In a suction gripper, a sprung pad rides on four vertical rods. This piece joins the rods' bushings to the column above. Datum: the column's axis.

- Column: spigot 46 mm across and 5 mm long, four M8 threads on a 60 mm circle, at 45° to the x and y axes, end face 76 mm across.
- Bushings: at (±98, ±117), 28 mm across, passing upward. Each has a flange below, held from underneath by four M4 screws on a 38 mm circle.
- The rods are already fixed to a common pad, so the bushings must be free to find their places before tightening.
- A sleeved hose, 16 mm across, passes down at (−66, −78) with some swing.
- Load: 380 N hanging from the four rods.
- Keep within 300 × 320 mm and 18 mm of height. It moves with the tool, so weight counts.
- 300 a year.

Everything here lies in one plane, so a flat plate will do. I have it laser-cut from 6061-T6, then drilled and tapped.

Each bushing carries 95 N, which hardly stresses the plate. The threads decide its thickness: 12 mm gives the M4 screws about two and a half diameters of hold. Round each bushing the outline is an eye of 26 mm radius, enough for a 48 mm flange. Between the eyes the edges curve inward at R150, which takes off metal that carries nothing. The whole measures 248 × 286 mm.

The bushing holes are 28.5 mm. That quarter millimetre all round lets the bushings line up on their rods before the screws are tightened; close bores would make the rods bind on any error in pitch. The middle hole is 46.2 mm, to centre on the spigot. The hose has a 31 mm hole, so it can swing without chafing. Tumbling rounds the cut edges.

The model, in build123d:

```python
"""Carrier plate."""

import math
from typing import NamedTuple
from build123d import *

STOCK = 3  # left on cast faces that are machined
LEAD = 0.8  # chamfer at the mouth of a seat
EDGE = 0.5  # break on a cut edge that a hand meets
DRILL_POINT = 140


class Thread(NamedTuple):
    pitch: float
    clearance: float
    head: float
    key: float


M = {3: Thread(0.5, 3.4, 5.5, 2.5), 4: Thread(0.7, 4.5, 7, 3), 5: Thread(0.8, 5.5, 8.5, 4), 6: Thread(1, 6.6, 10, 5),
     8: Thread(1.25, 9, 13, 6), 10: Thread(1.5, 11, 16, 8), 12: Thread(1.75, 13.5, 18, 10), 16: Thread(2, 18, 24, 14)}
CARRIER_WAY, CARRIER_WAY_D = (-66, -78), 31
COLUMN_CIRCLE = 60
COLUMN_SPIGOT = 46
CARRIER_T, GUIDES = 12, (196, 234)
BUSH_D = 28
BUSH_CIRCLE = 38


def polar(r, angle, x=0, y=0):
    return x + r * math.cos(math.radians(angle)), y + r * math.sin(math.radians(angle))


def ring(face, d, count, start=0, step=None):
    return [face * Pos(*polar(d / 2, start + k * (step or 360 / count))) for k in range(count)]


def corners(face, w, h):
    return [face * Pos(i * w / 2, j * h / 2) for i, j in ((1, 1), (-1, 1), (-1, -1), (1, -1))]


def belt(circles):
    """The outline of a belt laid anticlockwise round circles (x, y, r); a negative r bends it inward."""
    runs = []
    for (x0, y0, r0), (x1, y1, r1) in zip(circles, circles[1:] + circles[:1]):
        way = math.atan2(y1 - y0, x1 - x0) - math.asin((r1 - r0) / math.hypot(x1 - x0, y1 - y0))
        right = Vector(math.sin(way), -math.cos(way))
        runs.append((Vector(x0, y0) + right * r0, Vector(x1, y1) + right * r1))
    with BuildSketch() as outline:
        with BuildLine():
            for (a, b), (c, _) in zip(runs, runs[1:] + runs[:1]):
                Line(a, b)
                TangentArc(b, c, tangent=b - a)
        make_face()
    return outline.face()


def pad(w, h, r, x=0, y=0):
    return belt([(x + i * (w / 2 - r), y + j * (h / 2 - r), r) for i, j in ((1, 1), (-1, 1), (-1, -1), (1, -1))])


def arc_slot(r, first, last, width, centre=(0, 0)):
    with BuildSketch() as slot:
        with BuildLine(mode=Mode.PRIVATE) as line:
            CenterArc(centre, r, first, last - first)
        SlotArc(line.edge(), width)
    return slot.face()


def turned(*profile):
    """A body of revolution about z from (diameter, z) or (diameter, z, corner radius) points."""
    with BuildPart() as body:
        with BuildSketch(Plane.XZ) as section:
            Polygon(*[(p[0] / 2, p[1]) for p in profile], align=None)
            for d, z, r in (p for p in profile if len(p) == 3):
                fillet(section.vertices().sort_by_distance((d / 2, z))[0], r)
        revolve()
    return body.part


class Cut(NamedTuple):
    """A machined feature at each of its places."""
    how: str  # face, pocket, seat (a fitting bore), spigot, slot, lead (a bore's chamfer), rim (an outline's), edge (a straight one's), drill, counterbore, ream or tap
    at: list
    size: float | tuple  # a diameter, or (width, height); an edge's length along x, with the metal toward +y
    depth: float = 0
    above: float = 0  # stock over the place, which is cleared too
    cored: float = 0  # the hole that is there already
    through: bool = False
    point: float = 0  # the cone that a twist drill leaves in a counterbore's floor
    arc: tuple = ()  # a slot's radius round its place, and its first and last angle
    corner: float = 10  # of an oblong
    span: float = 360  # of a round rim, evenly about its place's x


def tap_drill(m):
    return round((m - M[m].pitch) * 10 + 0.01) / 10


def edge_break(cut):
    """The groove that a chamfer mill's point runs along a rim or an edge."""
    def vee(at):
        return (at - 2 * EDGE, EDGE), (at + 2 * EDGE, -3 * EDGE), (at + 6 * EDGE, EDGE)

    with BuildPart() as chip:
        if cut.how == "edge":
            with BuildSketch(Plane.YZ):
                Polygon(*vee(-4 * EDGE), align=None)
            extrude(amount=cut.size / 2, both=True)
        elif isinstance(cut.size, tuple):
            with BuildSketch(Plane.XZ) as section:
                Polygon(*vee(cut.size[0] / 2), align=None)
            sweep(section.sketch, pad(*cut.size, cut.corner).outer_wire())
        else:
            with BuildSketch(Plane.XZ.rotated((0, 0, -cut.span / 2))) as section:
                Polygon(*vee(cut.size / 2), align=None)
            revolve(section.sketch, revolution_arc=cut.span)
    return chip.part


def cutter_shape(cut):
    d, top = cut.size, cut.above
    if cut.how in ("rim", "edge"):
        return edge_break(cut)
    if isinstance(d, tuple):
        return Solid.extrude(pad(*d, cut.corner).moved(Pos(0, 0, -cut.depth)), (0, 0, cut.depth + top))
    if cut.how == "slot":
        return Solid.extrude(arc_slot(*cut.arc, d), (0, 0, -cut.depth))
    if cut.how == "spigot":
        return turned((d - 2 * LEAD, 0), (d, -LEAD), (d, -cut.depth), (d + 4 * STOCK, -cut.depth), (d + 4 * STOCK, 0))
    wall = [(d, top), (d, -cut.depth), (0, -cut.depth - cut.point)]
    if cut.how == "lead":
        wall = [(d + 2 * LEAD, 0), (d, -LEAD), (0, -LEAD)]
    elif cut.how == "seat":
        wall[:1] = [(d + 2 * LEAD, 0), (d, -LEAD)]
    elif cut.how in ("tap", "ream") and not cut.through:
        pilot, run_out = (tap_drill(d), 3 * M[d].pitch) if cut.how == "tap" else (d - 0.1, 2)
        point = pilot / 2 / math.tan(math.radians(DRILL_POINT / 2))
        wall[2:] = [(pilot, -cut.depth), (pilot, -cut.depth - run_out), (0, -cut.depth - run_out - point)]
    return turned((0, wall[0][1]), *wall)


def machine(cuts):
    """Takes the listed features off the part that is being built."""
    add([shape.moved(place) for cut in cuts for shape in [cutter_shape(cut)] for place in cut.at], mode=Mode.SUBTRACT)


def holes(at, m, depth, above=0):
    return Cut("drill", at, M[m].clearance, depth, above, through=True)


def tapped(at, m, depth, through=False):
    return Cut("tap", at, m, depth, through=through)


CARRIER_CUTS = [tapped([p for eye in corners(Pos(0, 0, CARRIER_T), *GUIDES) for p in ring(eye, BUSH_CIRCLE, 4, 45)], 4, CARRIER_T, True),
                holes(ring(Pos(0, 0, CARRIER_T), COLUMN_CIRCLE, 4, 45), 8, CARRIER_T)]

(x, y), eye, waist = (v / 2 for v in GUIDES), 26, 150
out_x, out_y = (at + math.sqrt((eye + waist + 1) ** 2 - half ** 2) for at, half in ((x, y), (y, x)))
with BuildPart() as plate:
    with BuildSketch():
        add(belt([(x, y, eye), (0, out_y, -waist), (-x, y, eye), (-out_x, 0, -waist), (-x, -y, eye), (0, -out_y, -waist), (x, -y, eye), (out_x, 0, -waist)]))
        Circle(COLUMN_SPIGOT / 2 + 0.1, mode=Mode.SUBTRACT)
        with Locations(CARRIER_WAY):
            Circle(CARRIER_WAY_D / 2, mode=Mode.SUBTRACT)
        with GridLocations(*GUIDES, 2, 2):
            Circle(BUSH_D / 2 + 0.25, mode=Mode.SUBTRACT)  # the bushings line up on the rods before their screws are tightened
    extrude(amount=CARRIER_T)
    machine(CARRIER_CUTS)

result = plate.part
```
